A glue spraying machine carries its pressure barrel low down, in an open recess between two steel pedestals. This part is what the barrel stands on.

- The recess is 1260 mm wide between its side walls. Its rear wall stands 500 mm behind the machine's front face.
- The barrel is 230 mm across and weighs 18 kg full. Its centre is 160 mm from the right wall and 190 mm in front of the rear wall. It stands loose and is dragged out to the front for filling.
- The standing surface is to be 150 to 180 mm above the workshop floor. Nothing may hang lower than 100 mm.
- Leave at least 80 mm of toe room behind the machine's front face.
- Glue drips on it and is washed off.
- 150 a year.

The barrel needs a wide flat floor with a front edge it can slide over. One sheet of 1 mm DC01 gives both. It is cut by laser and folded, then welded to the side walls and the rear wall and powder coated with them.

The floor is 400 mm deep, at 165 mm height. Its front folds down 65 mm to the 100 mm limit, and a 25 mm lip turns back underneath. The rounded fold leaves no raw edge where the barrel comes out.

The folded front acts as a beam across the 1260 mm opening, with a second moment of about 8×10⁴ mm⁴. When the barrel is dragged over it, it takes the full 177 N. Even at mid-length it would sag only 177 × 1260³ / (48 × 210,000 × 8×10⁴) = 0.4 mm. The flat floor under the barrel gives more than that, and its sag is to be tested.

The model, in build123d:

```python
"""Shelf."""

from build123d import *

SKIN = 1.0
BEND_R = 2
SILL = 100
WELL_L = -710
WELL_R = 550
WELL = WELL_R - WELL_L
LIP = 25
SHELF_Y, SHELF_Z, RECESS = 100, 165, 500


def folded(points, t, plane, radii=None):
    """The section of a bent sheet: one face runs through the points, and the metal lies on its left."""
    face = [Vector(*p) for p in points]
    ways = [(b - a).normalized() for a, b in zip(face, face[1:])]
    lefts = [Vector(-w.Y, w.X) for w in ways]
    back = [p + (a + b) * (t / (1 + a.dot(b))) for p, a, b in zip(face, lefts[:1] + lefts, lefts + lefts[-1:])]
    with BuildSketch(plane) as sketch:
        Polygon(*face, *back[::-1], align=None)
        for k in range(1, len(face) - 1):
            r = radii[k - 1] if radii else BEND_R
            outer, inner = (face[k], back[k]) if ways[k - 1].cross(ways[k]).Z > 0 else (back[k], face[k])
            fillet(sketch.vertices().sort_by_distance(inner)[0], r)
            fillet(sketch.vertices().sort_by_distance(outer)[0], r + t)
    return sketch.sketch


X = Vector(1, 0, 0)


def across_well(points):
    extrude(folded(points, SKIN, Plane.YZ.offset(WELL_L)), WELL, X)


with BuildPart() as shelf:
    across_well([(RECESS, SHELF_Z), (SHELF_Y, SHELF_Z), (SHELF_Y, SILL), (SHELF_Y + LIP, SILL)])

result = shelf.part
```
